- Keeps a servo motor's winding leads away from its rotor and brake.
- Datum: rear face of the stator stack, z = 0, z rearward.
- Seat: 63 mm bore, z = 0 to 4. Behind it the housing is at least 61.8 mm wide to z = 24. From z = 34.7 its screw bosses leave only 46.4 mm.
- Winding head: 56.6 mm across, to z = 20.3; leads cross it up to z = 22.1.
- Five leads go rearward in a flat sleeve, 2.7 mm thick, at radius 26, on top. It spans 34° between the centres of its rounded ends, 40° overall.
- Rotor: 36.2 mm across; it is inserted from the rear after the guard is in place.
- Turning brake parts: 43 mm across from z = 24.3, 45 mm from 27.6 to 31.6. The fixed brake, 45 mm, begins at 31.8.
- Winding up to 155 °C.
- 6,000 a year.

The guard has to pass between fixed leads and turning steel with about a millimetre to spare, so it is a thin shell with 1 mm walls. PPS-GF40 fills such walls and stays stiff near the hot winding.

It steps down in three diameters. A rim of 62.94 mm is bonded into the seat. A cup, 58.8 mm inside at its mouth, covers the winding head and ends in a floor at z = 22.2, just behind the crossing leads. A tube then surrounds the brake parts with 0.8 mm of air and runs to z = 33.5, where it overlaps the fixed brake by 1.7 mm.

The floor's 38.6 mm bore lets the rotor through with 1.2 mm all round. A curved slot takes the sleeve.

The gate lies on a flat of the rim, 0.7 mm below the seat, where its stub cannot foul. Behind the flat the rim runs straight, so its wall stays even.

CAD program (build123d, mm):

```python
"""Lead guard. It stays on the stator, and shuts the leads off from rotor, brake hub and armature."""

from math import radians, tan
from build123d import *

STATOR_D = 63
BRAKE_D = 45
GUARD_WALL, GUARD_DRAFT, TUBE_DRAFT, GUARD_PLAY, GUARD_RIM, GUARD_CLEAR = 1, 1, 0.7, 0.03, 3.8, 0.8
GUARD_CUP_D, GUARD_BORE, GUARD_FLOOR, GUARD_L, GUARD_R, GATE_FLAT = 58.8, 38.6, 22.2, 33.5, 0.4, 30.8
SLEEVE_R = 26
SLEEVE_W = 2.7
SLEEVE_SPAN = 34
ON_FLOOR = (Align.CENTER, Align.CENTER, Align.MIN)


def profile(points, plane=Plane.XZ):
    """A closed outline; on XZ its points are (radius, z), ready to revolve. A third number rounds that corner."""
    with BuildSketch(plane) as sketch:
        with BuildLine():
            Polyline(*[p[:2] for p in points], close=True)
        make_face()
        for x, y, radius in (p for p in points if len(p) == 3):
            fillet(sketch.vertices().sort_by_distance((x, y))[0], radius)
    return sketch.sketch


def arc_slot(r, span, width, z=0):
    """A curved slot above the axis."""
    with BuildSketch(Plane.XY.offset(z)) as slot:
        with BuildLine(mode=Mode.PRIVATE):
            middle = CenterArc((0, 0), r, 90 - span / 2, span)
        SlotArc(middle, width)
    return slot.sketch


def drafted(r, depth, angle=3):
    return r - depth * tan(radians(angle))


def guard_outline():
    """Its inside and its outside from the stack on: a rim in the stator seat, a cup over the winding head, and a tube round the armature."""
    rim, cup, tube = STATOR_D / 2 - GUARD_PLAY, GUARD_CUP_D / 2, BRAKE_D / 2 + GUARD_CLEAR
    step, back = drafted(rim, GUARD_RIM, GUARD_DRAFT), GUARD_FLOOR + GUARD_WALL
    floor, flare = drafted(cup, GUARD_FLOOR - GUARD_RIM, GUARD_DRAFT), (GUARD_L - back) * tan(radians(TUBE_DRAFT))
    inside = [(rim - GUARD_WALL, 0), (step - GUARD_WALL, GUARD_RIM - GUARD_WALL, GUARD_R), (cup, GUARD_RIM - GUARD_WALL), (floor, GUARD_FLOOR, GUARD_R),
              (GUARD_BORE / 2, GUARD_FLOOR), (GUARD_BORE / 2, back)]
    outside = [(rim, 0), (step, GUARD_RIM), (cup + GUARD_WALL, GUARD_RIM, GUARD_R), (floor + GUARD_WALL, back, GUARD_WALL), (tube + GUARD_WALL + 2 * flare, back),
               (tube + GUARD_WALL + flare, GUARD_L), (tube + flare, GUARD_L), (tube, back, GUARD_R)]
    return inside, outside


inside, outside = guard_outline()
flat = Plane.XZ.offset(-GATE_FLAT).rotated((GUARD_DRAFT, 0, 0))
with BuildPart() as guard:
    # The rim runs straight behind the flat, so that its wall stays even
    Cylinder((STATOR_D - GUARD_WALL) / 2, GUARD_RIM - GUARD_WALL / 2, align=ON_FLOOR)
    split(bisect_by=flat.offset(GUARD_WALL), keep=Keep.BOTTOM)
    revolve(profile([*inside, *reversed(outside)]), Axis.Z)
    extrude(arc_slot(SLEEVE_R, SLEEVE_SPAN, SLEEVE_W + 0.1, GUARD_FLOOR), GUARD_WALL, mode=Mode.SUBTRACT)
    split(bisect_by=flat, keep=Keep.TOP)  # a flat sinks the gate 0.7 under the seat, for a vestige of up to 0.5

result = guard.part
```
